A hose bracket on a robot's elbow is folded from 4 mm mild steel sheet, 140 mm wide, and its upright sways when the hoses pull; this part is to stiffen the fold. Measured from the inner corner, the foot runs out 60 mm and the upright rises 113 mm to the hose shelf, with a 4 mm radius in the bend. Screw heads of 10 mm stand on the foot 18 mm either side of the middle, 19 and 51 mm out, and need a key from above. Hoses pull on the shelf with up to 200 N, and the upright may give 0.5 mm at most. The bracket is painted and works in dust and spatter. One per robot, 200 robots a year.

On its own the upright is strong enough but too soft: 200 N at 113 mm bends a 140 x 4 mm sheet by 0.61 mm, at 61 MPa.

A triangular web in the middle of the fold cures that. It stands 50 mm out on the foot and 100 mm up the upright, so it is deepest where the bending is greatest. At half height it is still 28 mm deep and raises the section's second moment from 750 to about 32,000 mm⁴.

At 4 mm thick it passes between the screw heads with 11 mm to spare on each side, and a key still reaches them. Its inner corner is cut off by 6 x 6 mm to clear the bend radius, so both edges lie flat for welding.

It is laser-cut from the bracket's own kind of sheet, which welds well to it, and is painted with it.

The model, in OpenSCAD:

```openscad
// Bracket rib.

$fn = 96;

BRACKET_T = 4;

linear_extrude(BRACKET_T)
    polygon([[6, 0], [50, 0], [50, 4], [4, 100], [0, 100], [0, 6]]);
```
